- Carries a disconnect and a surge module across two rails, over live bars in a wall panel. 1,000 a year.
- Datum: midway between the rail screws, on the rails; x across, y up, z outward, mm.
- Rails: M5 threads, x ±212.7, y ±69.85; their spacing strays by 1.6.
- Disconnect pillars: M4, x -148 and -84, y -124 and -1.
- Module: M4, x -32 and 214, y -92 and 96.
- Neutral insulators: M6, x -100, y 25 and 81.
- Earth lug: M5, x -170, y -100.
- Strain reliefs of three leads: x -110.5, -28 and 54.5, y -119.
- On a face at y 121: lug shroud at x -109 and 162, z 41, its rivets also holding an insulating barrier behind that face; neutral jumper at x -138, z 40.
- Lug cover: M5, x -8.3 and 74.3, y 133.5, z 62.
- Bars: tops 12.5 below, x -79 to 95; a liner wraps the underside and turns up at y -139 and 121. Its 4 mm rivets: x -142 and 155, z 47 at the first and 14 at the second.
- Load: about 80 N, estimated.

Disconnect and module stand on one floor that spans 425 mm between the rail screws. I cut it from 2 mm galvanised steel and fold up two walls, 62 mm high, that run across most of the span and stiffen it.

The upper wall also does other work. It takes the shroud's rivets and the jumper's strain relief, and its top folds outward into a 22 mm ledge with the nuts for the lug cover. The lower wall ends in a 10 mm lip.

The rail holes are slots, 8.5 x 5.5 mm. An M5 screw can move 1.75 mm each way in them, more than the 1.6 mm by which the rails stray.

Live bars pass only 12.5 mm below, so the studs are clinched with their heads flush in the underside. The earth lug's nut does stand out below, but at x -170, well to the left of the bars.

The strain reliefs' holes have two flats, which keep them from turning with the leads.

CAD program (build123d, mm):

```python
"""Surge tray. Origin: on its underside, midway between the rails and between its walls; the brief's datum lies at y 9 from here."""

from itertools import pairwise
from build123d import *

CLEARANCE = {4: 4.5, 5: 5.5, 6: 6.6, 8: 9, 10: 10.5}  # ISO 273 holes, by screw
FIXING_THREAD = 5
CLINCH_HOLE = {5: 6.4, 6: 8.7}  # for clinch nuts, by thread; they lie behind the sheet
BOX_T = 2
BEND_R = 2
PITCH = 34.925  # one pole space, 1 3/8 in
MID_Y = -84.5  # middle of the interior
TAB_Z = 125
TAB_X = 212.7
BAR_T = 8
BAR_PITCH = 82.55
STRAP_T = 4
BAR_FACES = [STRAP_T + BAR_PITCH * i for i in (-1, 0, 1)]  # left faces of the three live bars
LUG_OFFSET = 21
SHROUD_T = 2
SHROUD_X = (-96, 149)
SHROUD_RIVET_OUT = 13
SHROUD_RIVET_Z = 166
LEDGE_L, LEDGE_NUT_Y = 22, 12.5  # folded out of the tray, for the cover's screws
BASE_H = 30
NEUTRAL_POST_AT = (-153, 568)
NEUTRAL_POST_THREAD = 6
NEUTRAL_TAP_AT = (-124, NEUTRAL_POST_AT[1])
NEUTRAL_TAP_D = 6
INSULATOR_STUD = (NEUTRAL_POST_THREAD, 10)
TRAY_T, TRAY_Y, TRAY_L, TRAY_W = 2, 378, 260, 444
TRAY_TOP = TAB_Z + TRAY_T
TRAY_WALL_X, TRAY_WALL_H, TRAY_LIP = (-154, 216), 62, 10
TRAY_EAR_Y, TRAY_NOTCH = (254, 494), (-209, 307)  # the notch's inner corner
TRAY_ROWS = (11.5, 15.5)
TRAY_SLOT = (8.5, CLEARANCE[FIXING_THREAD])  # follows the rails
TRAY_LUG_AT = (-170, 287)
TRAY_STUD = (4, 12)
FEED_ASIDE, FEED_Y = 32, 268  # each feed lead rises through the tray beside its own bar
FEED_BUSHING = dict(hole=15.9, flats=14.3, head=19, proud=7.5, length=18.5, cord=9.2)  # strain reliefs
LEAD_BUSHING = dict(hole=12, flats=10.8, head=15, proud=6.4, length=16, cord=6)
CASE_LUG = dict(stud=5, palm=11, t=2, neck=8, drop=0, taper=5, barrel=9, d=6.8, bore=3.8)
RETURN_LUG = {**CASE_LUG, "stud": NEUTRAL_TAP_D, "neck": 11, "drop": 2}
NEUTRAL_LINK_X = -100
NEUTRAL_LINK_T = 5
NEUTRAL_LINK_FIX = 56
NEUTRAL_LINK_PITCH = 18
LINER_RIVET_X = (-142, 155)
LINER_RIVET_Z = {-1: 172, 1: 139}
PUSH_RIVET_HOLE = 4
SWITCH_AT = (-116, 334)
SWITCH_FIX_X, SWITCH_FIX = 32, ((-71, 28), (52, 57))  # y and height of the screw seats
CASE_AT = (91, 389)
CASE_FIX = (246, 188)
RETURN_Y = 60


def row(k):
    """y of pole space k, counted from the middle of the interior."""
    return MID_Y + k * PITCH


def spaced(count, pitch):
    """Evenly spaced places about 0."""
    return [pitch * (i - (count - 1) / 2) for i in range(count)]


def corners(size, at=(0, 0)):
    return [(at[0] + i * size[0] / 2, at[1] + j * size[1] / 2) for i in (-1, 1) for j in (-1, 1)]


WALL_RELIEF = BEND_R + 1.5 * BOX_T
TRAY_SCREWS = [(s * TAB_X, row(k)) for s in (-1, 1) for k in TRAY_ROWS]
PILLARS = [(SWITCH_AT[0] + s * SWITCH_FIX_X, SWITCH_AT[1] + y) for y, _ in SWITCH_FIX for s in (-1, 1)]
TRAY_STUDS = PILLARS + corners(CASE_FIX, CASE_AT)
SHROUD_RIVETS = [(x + s * SHROUD_RIVET_OUT, SHROUD_RIVET_Z) for s, x in zip((-1, 1), SHROUD_X)]  # x, z; they hold the lug barrier too
LUG_MIDDLES = [x + BAR_T + LUG_OFFSET for x in BAR_FACES]
BETWEEN_LUGS = [x + BAR_PITCH / 2 for x in LUG_MIDDLES[:-1]]
LEDGE_NUTS = [(x, LEDGE_NUT_Y) for x in BETWEEN_LUGS]
NEUTRAL_LINK_Y, NEUTRAL_LINK_TOP = CASE_AT[1] + RETURN_Y - NEUTRAL_LINK_PITCH / 2, TRAY_TOP + BASE_H + NEUTRAL_LINK_T
NEUTRAL_LINK_POSTS = [(NEUTRAL_LINK_X, NEUTRAL_LINK_Y + y) for y in spaced(2, NEUTRAL_LINK_FIX)]
JUMPER_ENTRY = (NEUTRAL_TAP_AT[0] - RETURN_LUG["neck"] - RETURN_LUG["d"] / 2, NEUTRAL_LINK_TOP + CASE_LUG["d"] / 2)  # x, z in the tray's far wall
FEED_HOLES = [(x - FEED_ASIDE, FEED_Y) for x in BAR_FACES]


def fold(plane, line, t, r=BEND_R):
    """Section of a folded sheet: line is its middle, t its thickness, r the inside radius."""
    points = [Vector(p) for p in line]
    ways = [(b - a).normalized() for a, b in pairwise(points)]
    normals = [Vector(-w.Y, w.X) for w in ways]
    mitres = [normals[0], *((m + n) / (1 + m.dot(n)) for m, n in pairwise(normals)), normals[-1]]
    turns = [a.cross(b).Z for a, b in pairwise(ways)]
    faces = {side: [p + m * (side * t / 2) for p, m in zip(points, mitres)] for side in (1, -1)}
    with BuildSketch(plane) as section:
        with BuildLine():
            Polyline(*faces[-1], *reversed(faces[1]), close=True)
        make_face()
        for side, knees in faces.items():
            for knee, turn in zip(knees[1:], turns):
                fillet(section.vertices().sort_by_distance(knee)[0], r if side * turn > 0 else r + t)
    return section.sketch


def spots(plane, places, d):
    """Circles of diameter d at places on plane."""
    with BuildSketch(plane) as circles:
        with Locations(*places):
            Circle(d / 2)
    return circles.sketch


def slots(plane, places, size, turn=0):
    """Round-ended slots of size (long, wide) at places on plane."""
    with BuildSketch(plane) as holes:
        with Locations(*places):
            SlotOverall(*size, rotation=turn)
    return holes.sketch


def patch(plane, u, v):
    """The rectangle from u[0] to u[1] and v[0] to v[1] on plane."""
    with BuildSketch(plane) as area:
        with Locations((sum(u) / 2, sum(v) / 2)):
            Rectangle(abs(u[1] - u[0]), abs(v[1] - v[0]))
    return area.sketch


def bushing_holes(plane, places, hole, flats, **_):
    """Round holes with two flats, which keep strain reliefs from turning."""
    with BuildSketch(plane) as holes:
        with Locations(*places):
            Circle(hole / 2)
            Rectangle(2 * hole, flats, mode=Mode.INTERSECT)
    return holes.sketch


t, y, (left, right) = TRAY_T / 2, (TRAY_L - TRAY_T) / 2, TRAY_WALL_X
floor, wall = Plane(origin=(0, -TRAY_Y, 0)), Plane.XZ.shift_origin((0, 0, -TAB_Z))
with BuildPart() as tray:
    line = [(TRAY_LIP - TRAY_L / 2, TRAY_WALL_H - t), (-y, TRAY_WALL_H - t), (-y, t), (y, t), (y, TRAY_WALL_H - WALL_RELIEF)]
    extrude(fold(Plane.YZ.offset((left + right) / 2), line, TRAY_T), (right - left) / 2, both=True)
    ledge = [line[-1], (y, TRAY_WALL_H - t), (TRAY_L / 2 + LEDGE_L, TRAY_WALL_H - t)]
    extrude(fold(Plane.YZ.offset(sum(SHROUD_X) / 2), ledge, TRAY_T), (SHROUD_X[1] - SHROUD_X[0]) / 2 - SHROUD_T, both=True)
    nuts = spots(Plane(origin=(0, TRAY_L / 2, TRAY_WALL_H)), LEDGE_NUTS, CLINCH_HOLE[FIXING_THREAD])
    extrude(nuts, -TRAY_T, mode=Mode.SUBTRACT)
    extrude(patch(floor, (-TRAY_W / 2, TRAY_W / 2), TRAY_EAR_Y), TRAY_T)
    extrude(patch(floor, (-TRAY_W / 2, TRAY_NOTCH[0]), (TRAY_EAR_Y[0], TRAY_NOTCH[1])), TRAY_T, mode=Mode.SUBTRACT)
    for places, d in ((TRAY_STUDS, TRAY_STUD[0]), (NEUTRAL_LINK_POSTS, INSULATOR_STUD[0]), ([TRAY_LUG_AT], CLINCH_HOLE[FIXING_THREAD])):
        extrude(spots(floor, places, d), TRAY_T, mode=Mode.SUBTRACT)
    extrude(slots(floor, TRAY_SCREWS, TRAY_SLOT), TRAY_T, mode=Mode.SUBTRACT)
    extrude(bushing_holes(floor, FEED_HOLES, **FEED_BUSHING), TRAY_T, mode=Mode.SUBTRACT)
    for e, z in LINER_RIVET_Z.items():
        extrude(spots(Plane.XZ, [(x, z - TAB_Z) for x in LINER_RIVET_X], PUSH_RIVET_HOLE), -e * TRAY_L, mode=Mode.SUBTRACT)
    extrude(spots(wall, SHROUD_RIVETS, PUSH_RIVET_HOLE), -TRAY_L, mode=Mode.SUBTRACT)
    extrude(bushing_holes(wall, [JUMPER_ENTRY], **LEAD_BUSHING), -TRAY_L, mode=Mode.SUBTRACT)

result = tray.part
```
